Design the cross beam that closes each end of a substation module's base frame. A house has three modules and we build 40 houses a year, so 240 beams, all alike.

Datum: middle of the outer face's lower edge.

- The frame is 2440 mm wide. Side beams of 100 x 80 mm tube, 80 high, meet this one at both corners, flush outside, above and below.
- Corner posts, 60 mm square, stand on its ends.
- Gate foam sticks to the outer face, 26 to 46 mm up.
- Two 10 mm gate bolts drop from above at x = -50 and x = 187, both 25 mm behind the outer face, down to heights of 59 and 54 mm. They must hold the gates in against the foam with 0.2 mm of play.
- In the transformer module two rails end on the inner face at x = ±410. Lifted with its transformer, each brings 11.4 kN; allow 1.3 for snatch.

It stands outdoors on a foundation.

The lift decides this beam. Between the side beams it spans 2240 mm, so each rail line acts 710 mm from an end: 11.4 kN x 710 mm = 8.1 kN m.

I saw it from 100 x 80 x 4 box section, which matches the side beams. The weakest section runs through a bolt hole and has a modulus of about 31 cm³. That gives 260 MPa, and 340 MPa with snatch. S235 would yield; S355 holds with a thin margin.

The ends are mitred at 45°, 2440 mm long outside and 2240 mm inside, so the corners close without an open tube end and can be welded all round.

The gate bolts drop into two 16 mm holes in the top wall only. Their centres lie 27.8 mm behind the outer face, not 25. The hole's outer edge is then 0.2 mm from the bolt, which bears there when the foam pushes the gate out, while inward 5.8 mm is left for misplacement. Sideways the round hole leaves only 1.1 mm; an error of 2 mm draws the gate 0.6 mm further in.

One pattern with holes serves all six places, though two of them have no gate.

Rain that blows in at an open gate runs through the bolt holes into the tube. Without a drain it would stay there and rust the tube from inside; 0.2 mm off its walls uses up the margin of the lift. So the bottom wall has a 10 mm hole at x = -1000 and x = 1000, 50 mm behind the outer face. Both lie 120 mm from a side beam, where the lift bends this one a sixth as much as between the rails. The foundation must leave both holes open: its designer is asked for a groove 20 mm wide and 10 mm deep under each, which leads the water out from under the beam.

The model, in OpenSCAD:

```openscad
// Sill.

$fn = 96;

SIDES = [-1, 1];
FRAME_W = 2440;
BASE_W = 100;
BASE_H = 80;
BASE_WALL = 4;
TUBE_R = 4;
LOCK_X = 205;
LOCK_R = 25;
LOCK_TURN = 90;
BOLT_X = -50;
BOLT_Y = 25;
BOLT_D = 10;
KEEP_HOLE = 16;
LOCK_PIN = LOCK_R * sin(LOCK_TURN / 2);
KEEP_PLAY = 0.2;
KEEP_Y = BOLT_Y + (KEEP_HOLE - BOLT_D) / 2 - KEEP_PLAY;
SILL_KEEPS = [[BOLT_X, KEEP_Y], [LOCK_X - LOCK_PIN, KEEP_Y]];
DRAIN_HOLE = 10;
DRAIN_X = 1000;  // near the ends, where the lift bends the beam little
eps = 0.1;

module box_tube(w, h, wall, length, r = TUBE_R) {
    rotate([90, 0, 90])
        linear_extrude(length, center = true)
            difference() {
                offset(r) offset(delta = -r) square([w, h]);
                translate([wall, wall]) square([w - 2 * wall, h - 2 * wall]);
            }
}

// Triangle that cuts the +x end to a 45 degree mitre
module mitre(length, over = 2 * eps) {
    translate([0, 0, -eps])
        linear_extrude(BASE_H + 2 * eps)
            polygon([
                [length / 2 + over, -over],
                [length / 2 + over, BASE_W + over],
                [length / 2 - BASE_W - over, BASE_W + over]
            ]);
}

module beam(length, holes) {
    difference() {
        box_tube(BASE_W, BASE_H, BASE_WALL, length + 2 * eps);
        for (s = SIDES)
            mirror([s < 0 ? 1 : 0, 0, 0]) mitre(length);
        for (p = holes)
            translate([p[0], p[1], BASE_H - BASE_WALL - eps])
                cylinder(d = KEEP_HOLE, h = BASE_WALL + 2 * eps);
        // Drains in the bottom wall
        for (s = SIDES)
            translate([s * DRAIN_X, BASE_W / 2, -eps])
                cylinder(d = DRAIN_HOLE, h = BASE_WALL + 2 * eps);
    }
}

beam(FRAME_W, SILL_KEEPS);
```
